Each arm of a folding drone swings on a pin held between two plastic cheeks. I need that pin, 120,000 a year.

Take the lower cheek's face as datum. The upper cheek is to be held 17.8 mm above it, and a 2 mm screw along the axis pulls the two together, so the pin must also keep them apart. Each cheek has a tapered spigot on the axis, 4.24 mm across at its root and narrowing by 0.6° a side, which should centre the pin without play.

The arm turns on a brass bush with a 5.00 mm reamed bore, 17.25 mm long, standing on a 0.3 mm washer. It swings 119° by hand a few times a day. In flight the motor lifts with up to 3.2 N, 130 mm from the axis, and play in the hinge may move it by no more than 0.5 mm. It works outdoors, with grease.

A plain tube does three jobs here: bearing surface, spacer and sleeve for the screw.

The outside is 4.96 mm. In a 5.00 mm bush 17.25 mm long that allows 0.04/17.25 rad of tilt, or 0.3 mm at the motor. Drawn tube doesn't hold that fit reliably, so it is ground centreless. The length is ground too, to 17.8 mm, because it sets the end play: 17.8 less the bush and washer leaves 0.25 mm.

The bore is 4.2 mm, so the spigots wedge in it at their roots, and the screw passes with room to spare. That leaves a wall of 0.38 mm. If the tube alone took the whole moment of 3.2 N x 130 mm = 416 N·mm, it would see about 72 MPa, well under the yield of 304 stainless. The steel also needs no plating, which would upset the fit. Tumbling rounds the sawn ends so that they don't shave the plastic.

The part in build123d (millimetres):

```python
"""Pivot."""

from build123d import *

WALL = 1.3
CHEEK = 3.4
SHOULDER_H = 22.5
PIVOT_D, PIVOT_WALL, PIVOT_PLAY, PIVOT_L = 5, 0.4, 0.04, SHOULDER_H - WALL - CHEEK  # the screw clamps the shells on the pivot's ends
PIVOT_BORE = PIVOT_D - 2 * PIVOT_WALL
outer = PIVOT_D - PIVOT_PLAY
inner = PIVOT_BORE
length = PIVOT_L

with BuildPart() as piece:
    with BuildSketch():
        Circle(outer / 2)
        Circle(inner / 2, mode=Mode.SUBTRACT)
    extrude(amount=length)

result = piece.part
```
